We need the window at the bottom of an underwater sound projector. It closes an oil-filled housing, lets the sound through and gives way as the oil shrinks. Datum: the housing's rim, 200 mm outside and 176 mm inside, with twelve M5 threads on a 188 mm circle. A flat piston, 164 mm across, ends level with the rim and is glued to the part. With the ceramics and the tail mass bolted to it, it weighs 9 kg and has only the window under it. A steel clamp ring with a 174 mm opening presses the edge from outside. Inside are 2.8 litres of castor oil, outside is the sea, to 200 bar. The two sides stay at the same pressure, but the oil loses about 2% of its volume at depth: 1% to the pressure, and 1% to the cold if it's filled at 20 °C and the sea is at 4 °C. The chirps are 4 to 9 kHz. One per vehicle, 20 a year.

With equal pressure on both sides the window needs little strength, only a seal and some give. Before the oil is in, the piston's 9 kg hang on the rubber round its edge, 6 mm thick, and shear it with 0.03 MPa, which is next to nothing. Neoprene suits it: it stands sea water and castor oil, glues to metal and passes sound well. It's a flat disc cut from 6 mm sheet, so it needs no mould.

The disc is 200 mm across, like the rim, with twelve 5.5 mm holes on the 188 mm circle. They're 49 mm apart and have 3.25 mm of rubber on either side before the edge or the bore. There's no opening in the middle, so the sea never reaches the piston.

At depth the oil shrinks by 56 cm³, half of it from pressure and half from cold. Spread over a circle of about 170 mm, that draws the piston in by 2.5 mm. The free rubber between piston and housing, 6 mm wide, takes this up by flexing: aslant it's 6.5 mm long, an easy stretch for neoprene. The thickness also gives the clamp ring something to squeeze for the seal.

The part in build123d (millimetres):

```python
"""Projector face."""

import math
from build123d import *

CLEAR = {3: 3.4, 4: 4.5, 5: 5.5, 6: 6.6, 8: 9, 10: 11, 16: 17.5}
POT_D = 200
FACE_THICK = 6
FACE_PCD = 188
FACE_SCREWS = 12


def polar(radius, angle):
    return radius * math.cos(math.radians(angle)), radius * math.sin(math.radians(angle))


def circle_of(pcd, count, start=0):
    return [polar(pcd / 2, start + 360 * k / count) for k in range(count)]


def cut_holes(places, d):
    with Locations(*places):
        Circle(d / 2, mode=Mode.SUBTRACT)


FACE_SCREW_SPOTS = circle_of(FACE_PCD, FACE_SCREWS)

with BuildPart() as part:
    with BuildSketch():
        Circle(POT_D / 2)
        cut_holes(FACE_SCREW_SPOTS, CLEAR[5])
    extrude(amount=FACE_THICK)

result = part.part
```
